A scraper's cutter head hangs from its arm by two side plates, one of which is this part. The datum is the pivot axis; x points back along the head, away from the drum, and z up.

- In front, a 25 x 40 mm cross bar has its rear face at x = -32, centred on z = 0.
- At the pivot, a bronze bush with a 20 mm seat, 4 mm long, is pressed in. A 34 mm washer stack clamps round it from outside.
- A fixed 10 mm screw head on the arm, 24 mm behind the pivot, must stop the head after 14° each way from a middle 4° below the x axis.
- An M8 spring post stands at (35, 15) and pulls with up to 300 N, 30 mm from the pivot. The spring's line lies 11.5 mm outside the plate's outer face.
- An M6 tie bolt passes at (31, 32).

Wet mineral dust; 600 a year.

All these points lie in one plane, so a flat 4 mm stainless plate serves, laser-cut and welded to the cross bar along a 34 mm edge. The spring's 9 N m on that edge gives 9,000 / 771 mm³ = 12 MPa. It also pulls 13.5 mm outside the plate's middle, which bends the 4 mm thickness: 300 x 13.5 = 4,050 N mm, and 4,050 / 91 mm³ = 45 MPa if the edge takes it alone. The 57 MPa together is well under the 205 MPa at which 304 stainless yields.

The stop is a curved slot, 10.5 mm wide on a 24 mm radius. Its arc is shortened for the 0.5 mm of play, so the screw head meets each end after 14°. The slot's inner edge is 18.75 mm from the pivot and the washers reach 17 mm, so they run on unbroken plate.

The bush seat is reamed to 20 mm for the press fit, and the post hole is tapped M8. The tie hole is 6.6 mm. Outer corners are rounded to 10 mm. The plate also has an 8.5 mm spare hole and a 17 x 9 mm window.

CAD program (OpenSCAD, mm):

```openscad
// Cheek. The origin is on the pivot axis; y here is the brief's z, up, and the plate's thickness runs along z.

$fn = 96;
eps = 0.01;

CLEAR = [[3, 3.4], [4, 4.5], [5, 5.5], [6, 6.6], [8, 8.5]];
CHEEK_T = 4;
BUSH_D = 20;
STOP_R = 24;
STOP_SLOT_W = 10.5;
CHEEK_POST = [35, 15];
CHEEK_TIE = [31, 32];
CHEEK_WINDOW = [17, 9];
CHEEK_WINDOW_AT = [-9, 31];
CHEEK_SPARE_HOLE = [19, 22];
HEAD_SAG = 4;
HEAD_SWING = 14;
CROSS_BAR = [25, 40, 2];  // box tube: width, height and wall
CROSS_BAR_X = -44.5;
CROSS_BAR_BACK = CROSS_BAR_X + CROSS_BAR[0] / 2;

function arc(radius, from, to, steps = 24) =
    [for (i = [0 : steps]) let (a = from + (to - from) * i / steps) radius * [cos(a), sin(a)]];

module arc_slot(radius, width, middle, half) {
    polygon(concat(
        arc(radius + width / 2, middle - half, middle + half),
        arc(radius - width / 2, middle + half, middle - half)
    ));
    for (a = [middle - half, middle + half])
        rotate(a) translate([radius, 0]) circle(d = width);
}

// Half the slot's arc, so that a pin with play meets its end after this swing.
function slot_half_angle(swing, radius, width, pin) =
    swing - (width - pin) / 2 / radius * 180 / PI;

module slot_overall(size) {
    hull()
        for (side = [-1, 1])
            translate([side * (size[0] - size[1]) / 2, 0]) circle(d = size[1]);
}

// Rounded all round, but for the two sharp corners at the cross bar.
module outline() {
    hull() {
        offset(r = 10) offset(delta = -10)
            polygon([
                [CROSS_BAR_BACK, -17], [0, -22], [30, -22], [47, 6],
                [47, 36], [8, 54], [-22, 43], [CROSS_BAR_BACK, 17]
            ]);
        polygon([[CROSS_BAR_BACK, -17], [0, 0], [CROSS_BAR_BACK, 17]]);
    }
}

module cheek() {
    linear_extrude(CHEEK_T)
        difference() {
            outline();
            circle(d = BUSH_D);
            arc_slot(STOP_R, STOP_SLOT_W, -HEAD_SAG,
                     slot_half_angle(HEAD_SWING, STOP_R, STOP_SLOT_W, 10));
            translate(CHEEK_POST) circle(d = 8);
            translate(CHEEK_TIE) circle(d = lookup(6, CLEAR));
            translate(CHEEK_SPARE_HOLE) circle(d = lookup(8, CLEAR));
            translate(CHEEK_WINDOW_AT) slot_overall(CHEEK_WINDOW);
        }
}

cheek();
```
